Small job: stand a strip of lamps upright on a rover's deck. The strip is a circuit board, 59 x 15 x 1.6, weighing about 4 g, and two of these parts hold it.

Each meets the board's back at an M2 hole, 9 mm above the deck. Each is held to the deck by an M2 x 6 screw that comes up through 2 mm of deck, 6 mm behind the board's back. The lamps' soldered leads stick out of the board's back 5 mm to either side of the M2 hole, and must not touch metal.

Another deck lies 18 mm above this one. One person fits the nuts with hand tools. The rover stays indoors. Forty a year.

What matters here is keeping metal off the solder joints. They are 5 mm to each side of the screw, so I make the bracket 6 mm wide, which leaves 2 mm to the middle of each joint and still backs an M2 nut.

It is a strip of 1 mm aluminium 5052, laser-cut with its two 2.4 mm holes and bent once. The leg is 13 mm high, 4 mm above its hole and 5 mm below the upper deck. The foot is 9.5 mm deep. Its hole at 6 mm keeps the nut 1.7 mm from the inside bend.

The two screws cross behind the board without meeting: the deck's screw ends 4 mm above the deck, and the nut on the leg starts at about 6.7. The load is 2 g per bracket, so stiffness needs no more metal.

The model, in CadQuery:

```python
"""Lamp bracket."""

import cadquery as cq

TYRE_D = 100
AXLE_Z = TYRE_D / 2
CLEAR = {1.6: 1.8, 2: 2.4, 3: 3.4, 4: 4.5}  # clearance holes
SHEET = 2
BOTTOM_Z = 12  # underside of the rover's lowest plate, above the floor
BELLY_GAP = 25
LOWER_Z = BOTTOM_Z + SHEET + BELLY_GAP
BRACKET_T, BRACKET_R = 1, 1
LAMP_BRACKET = (6, 13, 9.5)
LAMP_FOOT_HOLE = 6


def bent_bracket(width, leg, foot, leg_holes, foot_holes):
    """The foot lies on z = 0 and runs to +y; the leg stands up from y = 0."""
    bracket = (
        cq.Workplane("YZ")
        .polyline([
            (0, 0),
            (foot, 0),
            (foot, BRACKET_T),
            (BRACKET_T, BRACKET_T),
            (BRACKET_T, leg),
            (0, leg),
        ])
        .close()
        .extrude(width / 2, both=True)
        .edges(cq.selectors.NearestToPointSelector((0, BRACKET_T, BRACKET_T)))
        .fillet(BRACKET_R)
        .edges(cq.selectors.NearestToPointSelector((0, 0, 0)))
        .fillet(BRACKET_R + BRACKET_T)
    )
    leg_cut = cq.Workplane("XZ").pushPoints(leg_holes).circle(CLEAR[2] / 2).extrude(-BRACKET_T)
    foot_cut = cq.Workplane("XY").pushPoints(foot_holes).circle(CLEAR[2] / 2).extrude(BRACKET_T)
    return bracket.cut(leg_cut).cut(foot_cut)


LAMP_LEG_HOLES = [(0, AXLE_Z - LOWER_Z - SHEET)]
LAMP_FOOT_HOLES = [(0, LAMP_FOOT_HOLE)]

result = bent_bracket(*LAMP_BRACKET, LAMP_LEG_HOLES, LAMP_FOOT_HOLES)
```
